- The larger half of a smooth, hollow front caster for a robotic mower. A smaller half closes it.
- Datum: the wheel's middle plane and axis. This half's outer side is positive.
- Axle 46 mm above the ground. The whole wheel is 46 mm wide.
- Bearing: 608, 22 outside and 7 wide, pushed in from the outer side, seated from 12 to 19.
- Other half: meets this one's tread at -13.5, with an inner lip of radius 43.6 that reaches 2 mm in; its central tube meets this one at 0.
- Three 2.9 mm screws come from the other half, at radius 20 and angles -5, -125 and -245 degrees.
- Load: at worst the whole mower, 108 N; about 105 rpm; knocks from kerbs.
- Mud and water. 120,000 a year.

A solid wheel of this width would be heavy and would sink as it cooled. A hollow one in two halves keeps walls near 3 mm, and each half draws straight.

PA6 is tough against kerbs and wears slowly. The bearing seat is 21.91 mm across, so the 22 mm bearing is a light press fit in a dry wheel, against a shoulder at 12. The press does not last: PA6 takes up water and grows, by about 0.7% in ordinary air, which opens the seat to 22.06 mm, and by some 2% when soaked, to 22.35 mm. The bearing is then loose by 0.06 to 0.35 mm. It cannot come out, since a collar and a washer on the axle shut both bearings in from outside, and the wheel still runs; but the ring can creep round, and grit will then wear the seat. Both halves must therefore change to an impact-grade PP, which takes up almost no water: the seat grows by less than 0.1%, to 21.93 mm at most, and keeps some 0.07 mm of its press. PP is tough against kerbs too, but wears faster than PA6, so the tread has still to be tried on paving; and the moulds must allow for its greater shrinkage. Each half rides on its own bearing, which centres it; the tread joint can therefore be loose, with about 0.45 mm of radial gap.

The tread is widest, radius 46, at the middle plane, where the mould parts, and falls slightly to both sides. A rounded shoulder of 8 mm lets the caster swivel without digging in. Carrying the tread on to -13.5 moves the seam away from the line that rolls on the ground.

Three blind bosses take the screws, so this side has no screw holes for mud to fill.

CAD program (build123d, mm):

```python
"""Caster wheel."""

import math
from functools import cache
from build123d import *

WALL = 3
FINE_DRAFT = 0.6
CASTER_R, CASTER_W = 46, 46
MEDIUM = (2.9, 2.3, 3.3, 6.4)
CASTER_SEAT, CASTER_SEAM, CASTER_SCREW_R, CASTER_RECESS_R = 12, 13.5, 20, 16


def tan(degrees):
    return math.tan(math.radians(degrees))


def polar(r, degrees, x=0, y=0):
    return x + r * math.cos(math.radians(degrees)), y + r * math.sin(math.radians(degrees))


def outline(corners, z=0, grow=0):
    """A closed wire at height z through corners (x, y, radius), moved outward by grow."""
    if sum(a[0] * b[1] - a[1] * b[0] for a, b in zip(corners, [*corners[1:], corners[0]])) < 0:
        corners = corners[::-1]
    spots, bends = [Vector(c[0], c[1], z) for c in corners], []
    for k, (corner, p) in enumerate(zip(corners, spots)):
        a, b = (p - spots[k - 1]).normalized(), (spots[(k + 1) % len(spots)] - p).normalized()
        turn = math.atan2(a.cross(b).Z, a.dot(b))
        p += Vector(a.Y + b.Y, -a.X - b.X) * (grow / (1 + a.dot(b)))
        r = max(corner[2] + grow * math.copysign(1, turn), 0.3) if len(corner) > 2 and corner[2] else 0
        run = r * abs(math.tan(turn / 2))
        bends.append((p - a * run, p + (b - a).normalized() * (r / math.cos(turn / 2) - r), p + b * run) if r else (p,))
    edges = []
    for bend, following in zip(bends, [*bends[1:], bends[0]]):
        edges += [Edge.make_three_point_arc(*bend)] if len(bend) > 1 else []
        edges.append(Edge.make_line(bend[-1], following[0]))
    return Wire(edges)


def peg(at, z0, z1, d, draft=FINE_DRAFT):
    """A round boss or hole at (x, y), d across at z0, that narrows toward z1."""
    base = Plane((*at, z0), x_dir=(1, 0, 0), z_dir=(0, 0, math.copysign(1, z1 - z0)))
    return Solid.make_cone(d / 2, d / 2 - abs(z1 - z0) * tan(draft), abs(z1 - z0), base) if draft else Solid.make_cylinder(d / 2, abs(z1 - z0), base)


def turned(profile, at=(0, 0)):
    """A profile (radius, z, corner radius) revolved about the upright through (x, y)."""
    return Pos(*at) * Solid.revolve(Plane.XZ * Face(outline(profile)), 360, Axis.Z)


CASTER_SCREWS = [polar(CASTER_SCREW_R, 120 * k + 5) for k in range(3)]


def caster_cup(rim):
    """A side of a caster wheel with the tube that seats a 608 bearing; rim: the rest of its tread."""
    half = CASTER_W / 2
    return turned([(CASTER_R - 0.75, half - 0.8, 8), (CASTER_RECESS_R, half), (CASTER_RECESS_R - 0.4, half - 1), (11.15, half - 1), (10.955, CASTER_SEAT + 7), (10.955, CASTER_SEAT), (9, CASTER_SEAT), (8.8, 0),
                   (11.6, 0), (11.8, CASTER_SEAT - 3), (13.7, CASTER_SEAT - 1.5), (13.9, half - WALL, 1), (CASTER_R - 1 - WALL, half - 0.8 - WALL, 5), *rim])


@cache
def make_caster_wheel():
    with BuildPart() as wheel:
        add(caster_cup([(CASTER_R - 3.3, 2.2 - CASTER_SEAM), (CASTER_R - 2.05, 2.2 - CASTER_SEAM), (CASTER_R - 1.95, -CASTER_SEAM), (CASTER_R - 0.5, -CASTER_SEAM), (CASTER_R, 0)]))
        add([peg((x, -y), 0, CASTER_W / 2 - 2, MEDIUM[3], -FINE_DRAFT) for x, y in CASTER_SCREWS])
        add([peg((x, -y), -1, CASTER_W / 2 - WALL, MEDIUM[1]) for x, y in CASTER_SCREWS], mode=Mode.SUBTRACT)
    return wheel.part


result = make_caster_wheel()
```
